- The arm on a steering servo's output that pulls and pushes the car's steering link.
- Output shaft: 25-tooth spline, 5.8 mm over the teeth and 5.3 at the root, the top 3.2 mm of the shaft, narrowing upward by 0.25 degrees a side; M2.5 thread in its end, 6.5 mm deep.
- The servo's cover ends 3.7 mm below the shaft's top, and the horn swings over it. At most 7.5 mm of room above the shaft's top.
- Link: ball stud of 2 mm at 21.6 mm from the shaft's axis, or of 2.5 mm at 18.5 mm, both in line.
- Load: 0.59 N m at stall, so 27 N sideways at the outer stud, either way.
- No play on the spline. Grit, wet grass and knocks from the wheels.
- 100,000 a year, at low cost.

Glass-filled nylon is strong enough here and comes out of the mould with its spline finished. The torque makes 0.59 N m / 2.8 mm = 211 N on the spline. Shared by 25 flanks of 0.25 x 2.1 mm, that is 16 MPa. The socket is 0.015 mm tight a side, so the horn has no play.

The hub is 9.4 mm across. An M2.5 screw clamps a 1 mm floor onto the shaft's end, and its head sinks into a 6.3 mm counterbore, clear of the link. The hub's underside clears the cover by 0.8 mm.

The arm narrows to a 7.4 mm tip. Pockets above and below leave two 1.5 mm rims and a 1.3 mm web, so the arm between hub and tip does not sink in the mould. The rims stand at the edges, where sideways bending is taken: about 10 MPa beside the hub. The flanks are deepest there too, as the moment is greatest.

Solid bosses, 5.2 mm high, hold the studs. Draft narrows their holes by 0.09 mm, so the studs go in tight.

CAD program (CadQuery, mm):

```python
"""Horn. Its origin is on the shaft's axis at the hub's underside, 2.9 mm below the shaft's top, and the arm points to +x.
Only HORN_Z and SHAFT_TOP are heights above the servo's underside."""

import math
import cadquery as cq

BLEND = 0.3
DRAFT = 0.5
BOSS_DRAFT = 1
LEAD = 0.3
EDGE = 0.1
CLEAR = 0.2
INSIDE_R = 0.4
SPLINE_TEETH, SPLINE_D, SPLINE_ROOT, SPLINE_PRESS = 25, 5.8, 5.3, 0.015  # 25-tooth servo spline; the horn is that much tight a side
SHAFT_TOP = 40.5
THREAD_D = 2.5
HORN_Z, HORN_H, HORN_PARTING = 37.6, 6.8, 5.8
HORN_HUB_D, HORN_TIP_D, HORN_EDGE = 9.4, 7.4, 0.6
HORN_HOLES = ((18.5, 2.5), (21.6, 2))  # radius and diameter, for ball studs
REACH = HORN_HOLES[-1][0]
HORN_TIP_UNDER, FLANK_UNDER = 1.6, (1.6, 3.4)  # undersides of the tip, and of the flanks at hub and tip
HORN_RIM, HORN_POCKET, HORN_BORE = 1.5, 2, 6.3
HORN_WEB, HORN_SEAT = 1.3, 3.9


def lean(height, draft=DRAFT):
    return abs(height) * math.tan(math.radians(draft))


def polar(radius, angle):
    return radius * math.cos(angle), radius * math.sin(angle)


def drafted(sketch, start, end, draft=DRAFT, blend=0):
    """A sketch drawn from one height to another, narrowing on the way; blend rounds its far edge."""
    solid = cq.Workplane("XY", origin=(0, 0, start)).placeSketch(sketch).extrude(end - start, taper=draft)
    if blend:
        solid = solid.faces(">Z" if end > start else "<Z").edges().fillet(blend)
    return solid


def across(points, width):
    """A side view drawn across a width."""
    return cq.Workplane("XZ").polyline(points).close().extrude(width / 2, both=True)


def turned(*points, x=0):
    """A round solid through (diameter, height) points, about an upright axis."""
    profile = [(0, points[0][1]), *[(d / 2, z) for d, z in points], (0, points[-1][1])]
    return cq.Workplane("XZ").polyline(profile).close().revolve(360, (0, 0), (0, 1)).translate((x, 0, 0))


def boss(d, tip, root, x=0, draft=BOSS_DRAFT):
    """A drafted round boss or core pin, d across at its tip."""
    return turned((d, tip), (d + 2 * lean(tip - root, draft), root), x=x)


def socket(d, mouth, floor, lead=LEAD, x=0, draft=0):
    """A round hole from mouth down to floor, with a lead-in at its mouth; the stud holes' floor is the bosses' underside, so they go through."""
    return turned((d + 2 * lead, mouth), (d, mouth - lead), (d - 2 * lean(floor - mouth, draft), floor), x=x)


def spline_outline(press=0, turn=0):
    step = 2 * math.pi / SPLINE_TEETH
    corners = ((SPLINE_D, -0.1), (SPLINE_D, 0.1), (SPLINE_ROOT, 0.4), (SPLINE_ROOT, 0.6))  # shares of a pitch
    points = [
        polar(d / 2 - press, (k + share) * step + math.radians(turn))
        for k in range(SPLINE_TEETH)
        for d, share in corners
    ]
    return cq.Sketch().polygon(points + points[:1])


def horn_outline():
    """Hub and tip, joined by their tangents."""
    hub, tip = HORN_HUB_D / 2, HORN_TIP_D / 2
    slant = math.acos((hub - tip) / REACH)
    x, y = polar(tip, slant)
    return (
        cq.Sketch()
        .arc(polar(hub, slant), (-hub, 0.0), polar(hub, -slant))
        .segment((REACH + x, -y))
        .arc((REACH + tip, 0.0), (REACH + x, y))
        .close()
        .assemble()
    )


def pocket_outline():
    """The arm inside its rim, between the hub and the inner stud's boss."""
    inner_hole = HORN_HOLES[0][0]
    hub, tip = HORN_HUB_D / 2 + EDGE, HORN_TIP_D / 2 + EDGE
    slant = math.acos((HORN_HUB_D - HORN_TIP_D) / 2 / REACH)
    side = HORN_HUB_D / 2 - HORN_RIM  # from the hub's axis to the rim's inner side
    x1, y1 = polar(hub, slant - math.acos(side / hub))
    x2, y2 = polar(tip, slant + math.acos((side - inner_hole * math.cos(slant)) / tip))
    return (
        cq.Sketch()
        .arc((x1, y1), (hub, 0.0), (x1, -y1))
        .segment((inner_hole + x2, -y2))
        .arc((inner_hole - tip, 0.0), (inner_hole + x2, y2))
        .close()
        .assemble()
        .vertices()
        .fillet(INSIDE_R)
    )


def make_horn():
    spline_top = SHAFT_TOP - HORN_Z
    slope = (FLANK_UNDER[1] - FLANK_UNDER[0]) / REACH
    start, end = -HORN_HUB_D, REACH + HORN_TIP_D
    pocket = pocket_outline()
    # arm, its flanks deeper at the hub than at the tip
    horn = drafted(horn_outline(), HORN_PARTING, 0)
    horn = horn.cut(across([(start, 0), (end, 0), (end, FLANK_UNDER[0] + end * slope), (start, FLANK_UNDER[0] + start * slope)], 2 * HORN_HUB_D))
    # hub, the two bosses at the tip, and the rounded top
    horn = horn.union(boss(HORN_HUB_D - 2 * lean(HORN_PARTING), 0, HORN_PARTING, draft=DRAFT))
    for radius, _ in HORN_HOLES:
        horn = horn.union(boss(HORN_TIP_D - 2 * lean(HORN_PARTING - HORN_TIP_UNDER), HORN_TIP_UNDER, HORN_PARTING, x=radius, draft=DRAFT))
    horn = horn.union(drafted(horn_outline(), HORN_PARTING, HORN_H, BOSS_DRAFT, HORN_EDGE))
    # pockets, the upper one with a rounded mouth
    horn = horn.cut(drafted(pocket, HORN_H, HORN_H - HORN_POCKET, BOSS_DRAFT, BLEND))
    mouth = horn.faces(">Z").val().innerWires()[0]
    horn = horn.newObject(mouth.Edges()).fillet(INSIDE_R)
    horn = horn.cut(drafted(pocket, FLANK_UNDER[0], HORN_H - HORN_POCKET - HORN_WEB, BOSS_DRAFT, BLEND))
    # ball stud holes
    for radius, d in HORN_HOLES:
        horn = horn.cut(socket(d, HORN_H, HORN_TIP_UNDER, EDGE, x=radius, draft=DRAFT))
    # counterbore
    horn = horn.cut(boss(HORN_BORE, HORN_SEAT, HORN_H))
    # screw hole, and spline socket with its lead-in
    horn = horn.cut(boss(THREAD_D + CLEAR, HORN_SEAT, spline_top))
    horn = horn.cut(drafted(spline_outline(SPLINE_PRESS, 180), 0, spline_top, DRAFT / 2))
    return horn.cut(turned((SPLINE_D + LEAD, 0), (SPLINE_ROOT - LEAD, 2 * LEAD)))


result = make_horn()
```
